First phalanx of a prosthetic ring finger: the stump sits in it and drives it. 50 a year, lengths altered per wearer.

Datum: knuckle axis, x to the tip, z to the palm.

- Stump: 15 mm wide and thick, 13 wide at x = 15, 11 at 20, ending at 22. It must not slide in its seat; allow 1 mm of padding on the palm side.
- Knuckle: two 3.15 mm journals, 1.5 mm long under 4.4 mm heads, between frame faces 23 mm apart. Travel 80 degrees; frame legs with fronts at x = 4.5 stop it at both ends.
- Next phalanx: 2 mm pins at (42, 2.2) and (41.35, 6.5), fixed in this part; their shanks are 1.98 mm, with a 2.08 mm knurl, 1.8 mm long, at one end. Its eyes are 17 mm across; its back starts at x = 36.2.
- A coupler straddles the stump: inner faces 19.2 mm apart to x = 10, 14 at 22.7. Fully bent, its underside is at z = 11.5 at x = 10, and 10.7 at 22. It turns on the frame at (-0.5, 7.5), on eyes of 3.2 mm radius. Its outer faces are 22.6 mm apart at the eyes and 17 at x = 22.7; with the finger straight, it runs on between this part's sides to a pin at (38.7, -3.7).
- Stump force 104 N, 13 mm ahead of the knuckle.

The stump must not slide, so everything that touches it has to turn about the knuckle. I close the shell to a ring: a floor on the back, two sides, and an arch over the palm side, all printed as one piece. PETG printing suits a length that changes with each wearer.

The coupler sets the arch. Its sides keep 0.3 mm clear and are 1.2 mm thick, which leaves 16.2 mm for the stump. They taper with the coupler and thicken to 2 mm at their front foot, where the arch meets the floor. The crown is 1.5 mm thick and slopes 4 degrees, to stay under the coupler in a fist. The inside is 17.6 mm high at the crown's rear edge and 16.7 at x = 20, or 16.6 and 15.7 with the padding.

The sides are cut away for the frame's legs, so their edges land on them at both ends of travel. In front, two ears 2.2 mm thick hold both pins in 2 mm bores: the shanks push in, and each knurl bites into one ear. The front foot of the arch is loaded across the layers, so it is tested first.

CAD program (CadQuery, mm):

```python
"""Ring back shell.

The palm link is the coupler, and its web is the part that passes over the stump.
What is said of a thumb, or of a digit without a middle phalanx, does not apply to this part.
"""

import math
import cadquery as cq

PIN_D = 2.0
FRAME_FRONT = 4.5
STRIP = 1.5  # width of the frame's legs
LINK_PIVOT = (-0.5, 7.5)
ROOT_GAP = 0.2  # between the frame's face and the eye beside it
CHEEK = 2.2  # thickness of the back shell's eyes at the knuckle, outside the stump's cup
LINK_CHEEK = 1.7  # thickness of the palm link's eyes
BUSH_HOLE = 3.2
BUSH_RECESS = (4.8, 0.5)
PIN_SEAT = PIN_D
SKIN = 1.5
GAP = 0.3
SHELL_BACK = -9.3
SHELL_REAR = 1.5
SHELL_WIDE = 10.0  # as wide as the frame up to here
SHELL_EYE_R = 3.8
LEG_ROOM = 20.0  # so much of the frame's leg lies along the rim in a fist
SHELL_FLANK = (-2.9, -2.4)  # where the slanted rear edge leaves the eye
SKIN_ROOM = 1.2  # the rim stays so far from the palm link's eye in a fist
EAR_R = 3.1
EAR_ROOT = 1.5
EAR_NECK = 0.4  # the ears are so much thicker at their foot
SEAM = -5.8  # the backs of two phalanges butt this far behind the middle joint
LINK_EYE_R = 3.2
VAULT_R = 12.0
VAULT_FLAT = 0.6
LINK_WAIST = 4.5  # so far behind the web's front edge, the link passes into the back shell
LINK_WALL = (1.5, 3.9)  # thickness of a finger link's sides along the cup, and at the web's front edge
LINK_EDGE = (-2.3, 0.7)  # the side's edge lies as low as a fist allows: its height behind, and above the back shell's rim in front
CUP_WALL = 1.2  # thickness of its sides, beside the palm link's eyes
CUP_REAR = 7.0  # the rear edge of its crown
CUP_HEEL = (4.5, 6.0)  # where its rear edge rises from the shell's eye, and with what radius
CUP_TOE_R = 8.0  # its front edge sweeps into the shell's floor
PAD_PIVOT = (-0.65, 4.3)


class Cup:
    crown = 9.8
    fall = 4
    nose = 22
    throat = 21
    foot = 26
    wall = 2


class Ring:
    width = 26
    proximal = 42
    half = 11
    flat = 5.5
    depth = 11.5
    bevel = 4.6
    fill = 2
    wall = 2.2
    socket = 9
    window = 11.5
    rim = -0.7
    ramp = (-12, 0, 20)
    crank = (-3.3, -5.9)
    travel = 80
    cup = Cup


def turned(point, angle):
    (x, y), a = point, math.radians(angle)
    return x * math.cos(a) - y * math.sin(a), x * math.sin(a) + y * math.cos(a)


def plus(a, b):
    return a[0] + b[0], a[1] + b[1]


def heading(a, b):
    return math.degrees(math.atan2(b[1] - a[1], b[0] - a[0]))


def tan(angle):
    return math.tan(math.radians(angle))


def way_out(centre, radius, a, b):
    """Where the line from a to b passes out of a circle."""
    way = heading(a, b)
    aside = turned((a[0] - centre[0], a[1] - centre[1]), -way)[1]
    return plus(centre, turned((radius, 0), way + math.degrees(math.asin(aside / radius))))


def middle_joint(d):
    return d.proximal, SHELL_BACK + d.depth


def ear_points(d):
    """The pins in a back shell's ears."""
    return [middle_joint(d), plus(middle_joint(d), PAD_PIVOT)]


def link_length(d):
    return math.dist(LINK_PIVOT, plus(middle_joint(d), d.crank))


def root_half(d):
    return d.width / 2 - STRIP - ROOT_GAP


def facets(half, flat, back, bevel, inset=0.0):
    """One side of a faceted section: flat back, bevel, side. bevel is its depth."""
    slope = math.degrees(math.atan2(bevel, half - flat))
    return [(flat - inset * tan(slope / 2), back + inset), (half - inset, back + bevel + inset * tan(45 - slope / 2))]


def both_sides(side, flip=(1, -1)):
    return side + [(a * flip[0], b * flip[1]) for a, b in reversed(side)]


def trough(rows, inset=0.0):
    """A faceted body through rows (x, half width, half flat, back, bevel); with inset, the room inside it."""
    sections = []
    for x, half, flat, back, bevel in rows:
        side = facets(half, flat, back, bevel, inset) + [(half - inset, back + 30 + inset)]
        corners = [cq.Vector(x, y, z) for y, z in both_sides(side, (-1, 1))]
        sections.append(cq.Wire.makePolygon(corners, close=True))
    return cq.Workplane(obj=cq.Solid.makeLoft(sections, True))


def hollow(rows, sides, fills):
    """The room in a trough with a thin back; for each row, the thickness of the sides, and how far the corners are filled."""
    inner = [(x, half + SKIN - side, flat + SKIN - side - fill, back, bevel + fill) for (x, half, flat, back, bevel), side, fill in zip(rows, sides, fills)]
    return trough(inner, SKIN)


def rounded(body, corners):
    """Round the edges across a body; a corner is (x, z, r)."""
    for x, z, r in corners:
        body = body.edges(cq.selectors.NearestToPointSelector((x, 0, z))).fillet(r)
    return body


def cross_holes(places, diameter, reach):
    return cq.Workplane("XZ", origin=(0, reach, 0)).pushPoints(places).circle(diameter / 2).extrude(2 * reach)


def bush_room(d):
    """The bore through both eyes at the knuckle, and the recesses for the journals' heads."""
    bore = cross_holes([(0, 0)], BUSH_HOLE, d.width)
    return bore.union(cross_holes([(0, 0)], BUSH_RECESS[0], root_half(d) - LINK_CHEEK + BUSH_RECESS[1]))


def vault(d, radius, top):
    """All that lies under a narrow flat with an arc on each side, along a proximal phalanx."""
    def point(side, angle):
        y, z = turned((0, radius), -angle)
        return side * (VAULT_FLAT + y), top - radius + z

    return (
        cq.Workplane("YZ", origin=(-d.proximal, 0, 0))
        .moveTo(*point(1, 0))
        .threePointArc(point(1, 45), point(1, 90))
        .lineTo(VAULT_FLAT + radius, -d.width)
        .lineTo(-VAULT_FLAT - radius, -d.width)
        .lineTo(*point(-1, 90))
        .threePointArc(point(-1, 45), point(-1, 0))
        .close()
        .extrude(2 * d.proximal)
    )


def cup_radius(d):
    return root_half(d) - LINK_CHEEK - GAP - CUP_WALL - VAULT_FLAT


def cup_vault(d, radius, top):
    """A vault from the rear edge of the cup's inner face, along its crown."""
    return vault(d, radius, top).rotate((0, 0, 0), (0, 1, 0), d.cup.fall).translate((CUP_REAR, 0, d.cup.crown))


def web_front(d):
    return link_length(d) - d.window


def link_taper(d):
    """Where the palm link narrows from the width of the frame to the room in the back shell."""
    return (d.socket + 2, root_half(d)), (web_front(d) - LINK_WAIST, d.half - d.wall - GAP)


def link_sides(d):
    """Inside, the palm link keeps the width between its eyes until its sides are down to a thin wall, and then follows its taper."""
    ((wide, root), (waisted, waist)), wall = link_taper(d), LINK_WALL[0]
    return (wide + (LINK_CHEEK - wall) * (waisted - wide) / (root - waist), root - LINK_CHEEK), (waisted, waist - wall)


def cup_plan(d, walls=(0, 0)):
    """The cup tapers inside the palm link's sides as they lie when the digit is straight; with walls, the room in it."""
    straight = heading(LINK_PIVOT, plus(middle_joint(d), d.crank))
    (knee, wide), (waisted, narrow) = ((plus(LINK_PIVOT, turned((x, LINK_EDGE[0]), straight))[0], half - GAP) for x, half in link_sides(d))
    toe = wide + (narrow - wide) * (d.cup.foot - knee) / (waisted - knee)
    plan = both_sides([(-SHELL_EYE_R - 1, wide - walls[0]), (knee, wide - walls[0]), (d.cup.foot, toe - walls[1])])
    return cq.Workplane("XY", origin=(0, 0, -d.width)).polyline(plan).close().extrude(2 * d.width)


def cup_side(d):
    """Seen from the side, the cup grows out of the shell's eye and floor."""
    sole, top, (heel, heel_r) = SHELL_BACK + SKIN + GAP, d.cup.crown + SKIN + GAP, CUP_HEEL
    side = (
        cq.Workplane("XZ", origin=(0, d.width, 0))
        .polyline([(heel, sole), (d.cup.foot, sole), (d.cup.throat, 0), (d.cup.nose, top), (CUP_REAR, top), (heel, SHELL_EYE_R), (0, SHELL_EYE_R)])
        .threePointArc((-SHELL_EYE_R, 0), way_out((0, 0), SHELL_EYE_R, (0, 0), (heel, sole)))
        .close()
        .extrude(2 * d.width)
    )
    return rounded(side, [(d.cup.throat, 0, CUP_TOE_R), (heel, SHELL_EYE_R, heel_r)])


def stump_cup(d):
    """The palm side of the stump's socket, open in front."""
    room = cup_plan(d, (CUP_WALL, d.cup.wall)).intersect(cup_vault(d, cup_radius(d), 0))
    return cup_plan(d).intersect(cup_vault(d, VAULT_R - GAP, SKIN)).intersect(cup_side(d)).cut(room)


def cup_feet(d):
    """Beside the cup, the back shell is solid up to its rims."""
    return cup_side(d).cut(cup_plan(d, (CUP_WALL, d.cup.wall)))


d = Ring

joint, seam, under = middle_joint(d), d.proximal + SEAM, SHELL_BACK - 1
flare, root_wall = d.width / 2 - d.half, d.width / 2 - root_half(d) + CHEEK
rows = [(x, d.half + more, d.flat + more, SHELL_BACK, d.bevel) for x, more in ((-6, flare), (SHELL_WIDE, flare), (seam + d.ramp[0] / 4, EAR_NECK), (d.proximal - 2, 0), (d.proximal + 4, 0))]
closed = turned(LINK_PIVOT, -d.travel)
ear, dip = plus(joint, PAD_PIVOT), min(closed[1] - LINK_EYE_R - SKIN_ROOM, d.rim)
back = [(SHELL_REAR, SHELL_BACK + SKIN), (SHELL_REAR, under), (seam, under), (seam, joint[1] - EAR_R), (joint[0], joint[1] - EAR_R)]
rim = [(seam + d.ramp[1], ear[1] + EAR_R - 0.5), (seam + d.ramp[0], d.rim), (closed[0] + 3, dip)]
corner = (FRAME_FRONT, -FRAME_FRONT * tan(d.travel / 2))

# the side view, around the ears and the eye
across = heading(joint, ear) - 90
ear_top = way_out(ear, EAR_R, (ear[0], ear[1] + EAR_R), rim[0])
eye_front = way_out((0, 0), SHELL_EYE_R, (0, dip), rim[-1])
eye_rear = way_out((0, 0), SHELL_EYE_R, SHELL_FLANK, back[0])
side_view = (
    cq.Workplane("XZ", origin=(0, d.width, 0))
    .polyline(back)
    .threePointArc(plus(joint, turned((EAR_R, 0), -45)), plus(joint, turned((EAR_R, 0), across)))
    .lineTo(*plus(ear, turned((EAR_R, 0), across)))
    .threePointArc(plus(ear, turned((EAR_R, 0), 45)), ear_top)
    .lineTo(*rim[0])
    .lineTo(*rim[1])
    .lineTo(*rim[2])
    .lineTo(*eye_front)
    .threePointArc((0, SHELL_EYE_R), eye_rear)
    .close()
    .extrude(2 * d.width)
)
side_view = rounded(side_view, [(*back[3], EAR_ROOT), (*rim[0], 3), (*rim[1], d.ramp[2]), (*eye_front, LINK_EYE_R + GAP)])

inside = hollow(rows, (root_wall, root_wall, d.wall + EAR_NECK, d.wall, d.wall), (d.fill, d.fill, 0, 0, 0))  # its corners are filled where the rim dips
inside = inside.cut(cup_feet(d))
shell = trough(rows).cut(inside).intersect(side_view)

# in a fist, the palm link's taper lies between the rims
taper = both_sides([(closed[0] + x + 1, half + GAP) for x, half in link_taper(d)])
shell = shell.cut(cq.Workplane("XY", origin=(0, 0, d.rim)).polyline(taper).close().extrude(d.width))

for side in (1, -1):  # room for the frame's legs, on whose fronts the shell lands when the digit is straight and in a fist
    leg = (
        cq.Workplane("XZ", origin=(0, -side * root_half(d), 0))
        .polyline([(FRAME_FRONT, under), corner, plus(corner, turned((LEG_ROOM, 0), 90 - d.travel)), (-d.width, d.width), (-d.width, under)])
        .close()
        .extrude(side * 2 * STRIP)
    )
    shell = shell.cut(leg)

shell = shell.union(stump_cup(d))
shell = shell.cut(bush_room(d))
shell = shell.cut(cross_holes(ear_points(d), PIN_SEAT, d.width))

result = shell
```
